Where a robot's sheet-metal deck meets its thicker plastic tail, the right side shows a step and a raw sheet edge; this trim piece hides both. With x rearward from mid-wheelbase, y to the right and z up from the ground, the deck's skirt is upright and runs from (176, 164.5) to (390, 117.5) in plan. Its lower edge rises from z 251 at x 250 to 260 at x 390. Above it a shoulder climbs inward at 32 degrees to y 103, z 295. The tail begins at x 390.6, reaches y 120 and stands 1.5 mm proud of the shoulder. M4 threads wait in the skirt at (x, z) = (199, 251) and (339, 268). It carries no load beyond knocks, lives outdoors, and 200 a year are needed.

The piece is a long blade on the skirt with a thin leaf folded over the shoulder. The left side needs the opposite hand, and 200 of each would not repay two moulds, so it is sintered from PA12 powder, which also needs no draft.

The blade is 3 mm thick, which brings the skirt at y 117.5 out to about the tail's 120. It is 10 mm high at its front tip and grows toward the tail. From x 250 back its lower edge hangs 1 to 4 mm below the skirt's and covers the raw sheet.

The leaf lies 0.4 mm above the shoulder and ends level with the tail, 1.5 mm up, so it is only 1.1 mm thick. The leaf stops at x 389. The blade's end is square to the slanting skirt, so it runs from x 389.6 at the skirt to 390.2 at the outer face, and the joint to the tail narrows from 1 mm to 0.4 mm. Sintering's 0.3 mm or so and the holes' 0.25 mm of play can close that, so the blade's end must be cut off flat at x 389.6 before the piece is made. Two 4.5 mm holes take the M4 screws.

The part in build123d (millimetres):

```python
"""Right wing."""

import functools
from collections import namedtuple
from build123d import *

AXLE_X = 300
PZ = (0, 0, 1)
PITCH = {3: 0.5, 4: 0.7, 5: 0.8, 6: 1, 8: 1.25, 10: 1.5, 12: 1.75, 16: 1.5, 18: 1.5}  # M16 and M18 are fine
LEAD_IN = 0.4
DECK_Z, DECK_T, DECK_FLAT, SHOULDER = 295, 1.5, 103, 32
DECK_CORNER = -382
SKIRT = [(-359, 126), (176, 163), (390, 116)]  # line where the shoulder turns down, in plan
DECK_END = SKIRT[2][0]
WING_T, WING_SCREWS = 3, [(199, 251), (339, 268)]
TRIM_GAP = 0.4


def outline(points, plane=Plane.XY):
    """A closed sketch through corners (x, y), or (x, y, radius) where a corner is rounded."""
    area = sum(p[0] * q[1] - q[0] * p[1] for p, q in zip(points, [*points[1:], points[0]]))
    with BuildSketch(plane) as sketch:
        Polygon(*[p[:2] for p in points[::1 if area > 0 else -1]], align=None)
        for x, y, radius in (p for p in points if len(p) == 3):
            fillet(sketch.vertices().sort_by_distance((x, y, 0))[0], radius)
    return sketch.sketch


def across(x=0):
    """The plane at x, on which a sketch is drawn in y and z."""
    return Plane.YZ.offset(x)


def level(z):
    return Plane.XY.offset(z)


Bore = namedtuple("Bore", "kind at way d depth blind", defaults=[False])  # kind: "drill", "ream", "tap" or "counterbore"


def core_depth(hole):
    """How deep the tap drill's full diameter goes."""
    return hole.depth + 2 * PITCH[hole.d]


def drill(holes):
    """Holes, with a lead-in on those that are reamed and the drill's point under blind threads."""
    for hole in holes:
        r = hole.d / 2
        profile = [(0, 0), (r + LEAD_IN, 0), (r, LEAD_IN)] if hole.kind == "ream" else [(0, 0), (r, 0)]
        if hole.blind:
            core = r - PITCH[hole.d] / 2
            profile += [(r, hole.depth), (core, hole.depth), (core, core_depth(hole)), (0, core_depth(hole) + 0.6 * core)]
        else:
            profile += [(r, hole.depth), (0, hole.depth)]
        place = Plane(hole.at, z_dir=hole.way).location
        revolve(outline(profile, Plane(place * Plane.XZ.location)), Axis(hole.at, hole.way), mode=Mode.SUBTRACT)


def fold(face, start, end, angle):
    """Bends the deck, whose outside is the plane face, down along an edge with the sheet on its left; gives the bend's section, hinge and angle."""
    inward, along = -face.z_dir, (end - start).normalized()
    hinge = Axis(start + inward * 2 * DECK_T, along)
    edge = Plane(start, x_dir=along, z_dir=along.cross(face.z_dir))
    return outline([(0, 0), ((end - start).length, 0), ((end - start).length, -DECK_T), (0, -DECK_T)], edge), hinge, angle


def flange_plane(face, hinge, angle):
    normal = face.z_dir.rotate(Axis((0, 0, 0), hinge.direction), angle)
    return Plane(hinge.position + normal * 2 * DECK_T, x_dir=hinge.direction, z_dir=normal)


def on_plane(plane, x, y=None, z=None):
    """The point of a plane that has this x and this y or z."""
    o, n = plane.origin, plane.z_dir
    if z is None:
        return Vector(x, y, o.Z - (n.X * (x - o.X) + n.Y * (y - o.Y)) / n.Z)
    return Vector(x, o.Y - (n.X * (x - o.X) + n.Z * (z - o.Z)) / n.Y, z)


def panel(plane, points):
    return outline([tuple(plane.to_local_coords(p))[:2] for p in points], plane)


@functools.cache
def deck_side():
    """The right side of the deck: its three bends, the shoulder's plane and the two skirts' planes."""
    bends = [fold(level(DECK_Z), Vector(DECK_END, DECK_FLAT, DECK_Z), Vector(DECK_CORNER, DECK_FLAT, DECK_Z), SHOULDER)]
    shoulder = flange_plane(level(DECK_Z), *bends[0][1:])
    nose, hip, tail = (on_plane(shoulder, x, y) for x, y in SKIRT)
    for start, end in ((hip + (nose - hip).normalized() * 1.5, nose), (tail + (hip - tail).normalized(), hip + (tail - hip).normalized() * 1.5)):  # a relief slit where the skirts meet
        upright = (end - start).cross(Vector(PZ)).normalized()
        bends.append(fold(shoulder, start, end, shoulder.z_dir.get_angle(upright)))
    return bends, shoulder, [flange_plane(shoulder, *bend[1:]) for bend in bends[1:]]


def shoulder_z(y, lift=0):
    return on_plane(deck_side()[1].offset(lift), 0, y).Z


def above_shoulder(lift):
    """A section of all that lies more than lift above the right shoulder."""
    return [(90, shoulder_z(90, lift)), (180, shoulder_z(180, lift)), (180, 320), (90, 320)]


skirt = deck_side()[2][1]
edge = lambda x: (x, on_plane(skirt.offset(WING_T / 2), x, z=0).Y)
with BuildPart() as wing:
    extrude(outline([edge(342), (367, 109), (DECK_END - 1, 105), edge(DECK_END - 1)], level(270)), 30)
    extrude(outline(above_shoulder(TRIM_GAP), across(AXLE_X)), 100, mode=Mode.INTERSECT)
    extrude(panel(skirt, [on_plane(skirt, x, z=z) for x, z in [(193, 246), (250, 250), (DECK_END - 0.4, 256), (DECK_END - 0.4, 300), (247, 275), (245, 262), (193, 256)]]), WING_T)
    extrude(outline(above_shoulder(DECK_T), across()), 400, mode=Mode.SUBTRACT)
    drill(Bore("drill", on_plane(skirt, x, z=z), skirt.z_dir, 4.5, WING_T) for x, z in WING_SCREWS)

result = wing.part
```
